Design a propeller that turns anticlockwise, seen from above, on a hand-sized quadcopter. It should lift 0.35 N in hover at 4,900 rpm and about 0.56 N at 6,200 rpm, where the drive gives 6.4 mN m. Less power in hover means longer flight.

Measure from the tip of its steel shaft, up positive. The shaft is 1.97 mm thick. Over its last 4.2 mm it has a flat, 0.6 mm from the axis, and a 1.25 mm cross hole, square to the flat, lies 1.8 mm below the tip. A bearing ends at −13.1. A motor housing reaches up to −8.8 within 20 mm of the axis.

The next rotor's axis is 150 mm away and carries a propeller of the same size, so keep 20 mm between the tips. Blades will hit walls, grass and fingers. Each craft has two of this hand and two of the other, which looks alike: 200,000 of yours a year.

Hover power falls as the disc grows, so the diameter goes to 125 mm, which leaves 25 mm between neighbouring tips. PP is light and bends when it hits something. It is injection moulded, parted along the blades, with one slide.

In plan each blade is widest, 17.8 mm, at a third of the radius and narrows to 8.6 mm. Its pitch falls from about 28° there to 14° at the tip, and 6% camber adds lift. At full lift each blade carries 0.28 N about 34 mm out from its weakest section, at radius 10 mm: 9.5 N mm / 1.6 mm³ = 6 MPa, low for PP.

The 6 mm hub reaches down the shaft and ends 0.8 mm above the bearing. The bore bottoms on the shaft's tip and has a matching flat, so the cross holes meet by themselves for a 1.2 mm screw. One dot under each blade marks this hand.

The model, in CadQuery:

```python
"""CCW propeller. z = 0 is the top of its hub, 4 mm above the shaft's tip."""

import math
import cadquery as cq

DRAFT = 1
MARK_D = 1.4
MARK_PITCH = 2.6
BLADE_MARK = 14
GEAR_Z = 68.7
SHAFT_L = 39.1
FLAT_AT, FLAT_L = 0.6, 4.2  # the flat at the shaft's tip, which clocks the propeller
PROP_Z, PROP_R, HUB_D, HUB_H, HUB_DIMPLE_D = 111.8, 62.5, 6, 16.3, 2.8
HUB_BLEND = ((-6, 2.9, 2.85), (-3.8, 3.5, 2.95), (-1.6, 6, 3.05))  # z and half axes of the blend from hub to blades
HUB_BORE, HUB_BORE_END, HUB_DIMPLE_H = 2.02, GEAR_Z + SHAFT_L - PROP_Z, 3  # the bore ends on the shaft's tip
CROSS_SCREW_D = 1.2
CROSS_SCREW_AT = HUB_BORE_END - 1.8
CROSS_SCREW_SEAT = 2.1
BLADE = ((0, 3.3, -3.3, -2, 0, 0, 3, 4, 3), (5, 3.3, -3.7, -0.7, 2, 0.3, 1.5, 2.2, 1.2), (10, 3.4, -5.4, -0.5, 4, 0.65, 1.1, 1.5, 0.8), (15, 3.5, -9, -0.4, 6.6, 1, 0.9, 1.25, 0.8),
         (22, 3.6, -14.2, -0.3, 9.4, 1.35, 0.85, 1.15, 0.8), (32, 3.8, -11.7, -0.2, 7.1, 1.1, 0.8, 1.05, 0.8), (43, 4, -9, -0.1, 4.8, 0.9, 0.8, 1, 0.75),
         (54, 4.2, -6.4, 0, 3.1, 0.7, 0.75, 0.9, 0.75), (PROP_R, 4.3, -4.3, 0.1, 2.1, 0.55, 0.75, 0.85, 0.75))
BLADE_TAIL_L = 1.6  # the tail thins to its edge over this length; a longer thin edge would not fill
BLADE_STATIONS, BLADE_TIP_R, BLADE_TIP_STATIONS = 26, 3.6, (1.2, 0.4)  # further sections so far from the tip round its corners


def tan(degrees):
    return math.tan(math.radians(degrees))


def post(d, z0, z1, draft=0.6):
    """A round post or core pin, d across at its free end z1 and wider at its root z0."""
    root = d / 2 + abs(z1 - z0) * tan(draft)
    cone = cq.Solid.makeCone(root, d / 2, abs(z1 - z0), cq.Vector(0, 0, z0), cq.Vector(0, 0, z1 - z0))
    return cone.rotate(cq.Vector(0, 0, 0), cq.Vector(0, 0, 1), 37)  # keeps the seam clear of the blades' edges


def blade_row(radius):
    a, b = next(pair for pair in zip(BLADE, BLADE[1:]) if radius <= pair[1][0])
    return between((a, b), (radius - a[0]) / (b[0] - a[0]))


def mean_line(row, y):
    """The height of a section's mean line at y."""
    _, lead, trail, height, drop, camber = row[:6]
    k = (lead - y) / (lead - trail)
    return height - drop * k + 4 * camber * k * (1 - k)


def blade_stations(hand, tip=BLADE_TIP_STATIONS):
    """From tip to tip: the side, the way that the blade leads in y, and its row. hand: 1 turns anticlockwise."""
    radii = sorted([PROP_R * k / BLADE_STATIONS for k in range(BLADE_STATIONS + 1)] + [PROP_R - short for short in tip])
    return [(side, side * hand, blade_row(radius)) for side, some in ((-1, radii[:0:-1]), (1, radii)) for radius in some]


def through(a, middle, b):
    """The control points of the parabola through three points."""
    return a, middle * 2 - (a + b) * 0.5, b


def aerofoil(side, leads, row):
    """A cambered section with a round nose and a thin, rounded tail."""
    radius, lead, trail, *_, nose, thick, tail = row
    into = max(radius - PROP_R + BLADE_TIP_R - 0.05, 0)
    corner = BLADE_TIP_R - math.sqrt(BLADE_TIP_R ** 2 - into ** 2)
    caps = [min(0.7 * nose, 1), BLADE_TAIL_L * min(1, (lead - trail - 2 * corner) / 8, 0.8 / tail)]
    front, back = lead - corner - caps[0], trail + corner + caps[1]
    spots = [(front, nose), ((front + back) / 2, thick), (back, tail)]
    upper, lower = [through(*[cq.Vector(side * radius, leads * y, mean_line(row, y) + way * t / 2) for y, t in spots][::-leads]) for way in (1, -1)]

    def cap(end, reach):
        beyond = [face[end] + (face[end] - face[1]) * (4 / 3 * reach / abs((face[end] - face[1]).y)) for face in (upper, lower)]
        return cq.Edge.makeBezier([upper[end], *beyond, lower[end]])
    low_y, high_y = caps[::-leads]
    return cq.Wire.assembleEdges([cq.Edge.makeBezier(list(upper)), cap(2, high_y), cq.Edge.makeBezier(list(lower)), cap(0, low_y)])


def between(sizes, k):
    """Sizes a share k of the way from the first row to the second."""
    return [a + (b - a) * k for a, b in zip(*sizes)]


hand = 1

sections = [aerofoil(*station) for station in blade_stations(hand)]

# the flat in its end meets the shaft's, and so lines the cross holes up
flat, start = FLAT_AT + 0.03, HUB_BORE_END - FLAT_L + 0.2
bore_flat = (
    cq.Workplane("YZ")
    .polyline([(flat, 0), (flat, start + 0.6), (HUB_BORE / 2 + 0.05, start), (HUB_BORE, start), (HUB_BORE, 0)])
    .close()
    .extrude(HUB_BORE, both=True)
)
bore = (
    cq.Workplane("XY", origin=(0, 0, -HUB_H - 1))
    .circle(HUB_BORE / 2)
    .extrude(HUB_BORE_END + HUB_H + 1)
    .cut(bore_flat)
)

blend = cq.Solid.makeLoft([cq.Workplane("XY", origin=(0, 0, z)).ellipse(*half_axes).val() for z, *half_axes in HUB_BLEND])
prop = (
    cq.Workplane(obj=cq.Solid.makeLoft(sections))
    .union(post(HUB_D - 0.3, BLADE[0][3], -HUB_H, 0.55))
    .union(blend)
    .cut(bore)
)
prop = prop.faces("<Z").edges(cq.selectors.RadiusNthSelector(0)).chamfer(0.3)

for radius in (BLADE_MARK + n * MARK_PITCH for n in range(1 if hand > 0 else 2)):  # its hand, under both blades for balance
    z = mean_line(blade_row(radius), 0)
    for side in (1, -1):
        prop = prop.union(post(MARK_D, z, z - 1.2, 5).translate(cq.Vector(side * radius, 0, 0)))

prop = prop.cut(post(HUB_DIMPLE_D, 2, -HUB_DIMPLE_H, DRAFT))

# the cross screw grips in both walls
cross = cq.Workplane("ZX", origin=(0, 0, CROSS_SCREW_AT))
prop = (
    prop
    .cut(cross.workplane(offset=CROSS_SCREW_SEAT).circle(2.5 / 2).extrude(HUB_D - CROSS_SCREW_SEAT))
    .cut(cross.circle(0.8 * CROSS_SCREW_D / 2).extrude(HUB_D, both=True))
)

result = prop
```
